A small radar hangs under a drone and scans the ground. This part closes the back of its drum, carries its motor and hangs the whole from a carrier. Measure forward from the drum's back face and from its level axis.

- Dome: 106 mm outside, its mouth 30 mm forward. There its bore is 101.2 mm, narrowing by 1° per side. Three countersunk M3 × 8 screws pass through it 5 mm beyond the mouth, one at the bottom and two 60° either side of the top.
- Carrier: a flat face 30 mm forward, with M4 × 12 screws entering from the front through 3 mm, at ±25 mm and 58 mm above the axis.
- Motor: 40 mm across, on the axis, held by two M3 sealing screws 22 mm apart from behind, each with an O-ring in its head. A 4 mm cable enters through its centre.
- Spinning boards: 77 mm across, from 38 mm forward.

Motor, boards and dome weigh 0.3 kg; allow 7 g. The inside must stay dry under a hose. 10,000 a year.

Keeping water out decides most of this shape. The part is die-cast in aluminium A380, which gives lug, bosses and shell in one piece and takes threads and a turned groove.

A spigot, 101 mm across at its foot, reaches 16 mm into the dome and follows its taper with 0.1 mm of play. Near its tip a groove, turned to 97.5 mm, holds a 97 × 2 mm O-ring. The dome squeezes the cord by nearly a fifth. A cast groove would be too rough, and couldn't leave the die.

The dome's M3 screws sit outside the seal, so their threads end blind in bosses inside the shell.

The lug on top lies flush with the carrier's face. It is 3 mm thick, with 9 mm bosses that give the M4 screws full thread. With the casting's own 0.24 kg, 0.54 kg hangs on them, and at 7 g it pulls with only 37 N.

The floor is 3 mm under the motor and 2 mm elsewhere. A 6 mm hole in its centre takes the cable in a push-in seal. The motor's screw holes pass through the floor too, and the O-rings in the screws' heads close them.

The model, in CadQuery:

```python
"""Radar base. z runs forward along the drum's axis, from its back face; y points up."""

import math
import cadquery as cq

DRAFT = 1
DIE_DRAFT = 2
CLEAR_M3 = 3.4
RADAR_D = 106
RADAR_SEAM = 30
RADAR_ROUND = 24
DOME_WALL, DOME_LAP, DOME_SCREW, DOME_TURNS = 2.4, 16, 5, (30, 150, 270)  # the dome slides over the base's spigot
RADAR_GROOVE = 41
GROOVE_W = 2.8
GROOVE_D = 97.5
RADAR_SCREWS, HANGER_T, HANGER_BOSS = [(-25, 58), (25, 58)], 3, 9
SCAN_Z = 3
SCAN_SCREWS = [(-11, 0), (11, 0)]


def tan(degrees):
    return math.tan(math.radians(degrees))


def outline(*corners):
    """A sketch through corners (u, v) or (u, v, radius)."""
    points = [c[:2] for c in corners]
    sketch = cq.Sketch().polygon([*points, points[0]])
    for c in corners:
        if len(c) > 2:
            corner = cq.selectors.NearestToPointSelector((c[0], c[1], 0))
            sketch = sketch.reset().vertices(corner).fillet(c[2])
    return sketch.reset()


def both(*half):
    """Corners of one side, and their mirror images."""
    return (*half, *[(-c[0], *c[1:]) for c in half[::-1]])


def turned(*profile):
    """Revolves corners (r, z) about z."""
    return cq.Workplane("XZ").placeSketch(outline(*profile)).revolve(360, (0, 0, 0), (0, 1, 0))


def dome_radius(z, wall=0):
    return RADAR_D / 2 - wall - (z - RADAR_SEAM) * tan(DRAFT)


machined = True

r, end = RADAR_D / 2, RADAR_SEAM + DOME_LAP
foot, tip = (dome_radius(z, DOME_WALL + 0.1) for z in (RADAR_SEAM, end))
seam = cq.Workplane("XY", origin=(0, 0, RADAR_SEAM))

hanger = seam.placeSketch(
    outline(*both((36, 36), (31, 65, 6), (14, 62, 8), (9, 56, 6)))
).extrude(-HANGER_T, taper=DIE_DRAFT)
bosses = seam.pushPoints(RADAR_SCREWS).circle(9 / 2).extrude(-HANGER_BOSS, taper=DIE_DRAFT)
hanger = hanger.union(bosses)

room = turned((0, SCAN_Z), (21, SCAN_Z), (22, 2), (r - 8, 2, RADAR_ROUND - 6), (r - 6.6, end), (0, end))
rib_top = RADAR_SEAM + DOME_SCREW + 4
rib = (
    cq.Workplane("XY", origin=(r - 12.5 / 2, 0, rib_top))
    .placeSketch(cq.Sketch().rect(12.5, 6).vertices().fillet(2).reset())
    .extrude(-rib_top, taper=-DRAFT)
)
for turn in DOME_TURNS:  # the dome's screws end blind in these, to keep water out
    room = room.cut(rib.rotate((0, 0, 0), (0, 0, 1), turn))

base = (
    turned((0, 0), (r - 1, 0, RADAR_ROUND), (r, RADAR_SEAM), (foot, RADAR_SEAM), (tip, end - 1), (tip - 0.5, end), (0, end))
    .union(hanger)
    .cut(room)
    .cut(cq.Workplane("XY").circle(6 / 2).extrude(SCAN_Z, taper=-3.8))
    .cut(cq.Workplane("XY").pushPoints(SCAN_SCREWS).circle(CLEAR_M3 / 2).extrude(SCAN_Z, taper=-3))
)
if machined:
    groove = cq.Workplane("XY", origin=(0, 0, RADAR_GROOVE)).circle(r).circle(GROOVE_D / 2).extrude(GROOVE_W)
    base = base.cut(groove)
    base = base.cut(seam.pushPoints(RADAR_SCREWS).circle(4 / 2).extrude(-HANGER_BOSS))  # M4
    dome_screw = (
        cq.Workplane("XY", origin=(r - 0.2, 0, RADAR_SEAM + DOME_SCREW))
        .polyline([(0, 0), (0, 1.5), (-9, 1.5), (-9, 1.25), (-10, 1.25), (-10.75, 0)])
        .close()
        .revolve(360, (0, 0, 0), (1, 0, 0))
    )  # M3
    for turn in DOME_TURNS:
        base = base.cut(dome_screw.rotate((0, 0, 0), (0, 0, 1), turn))

result = base
```
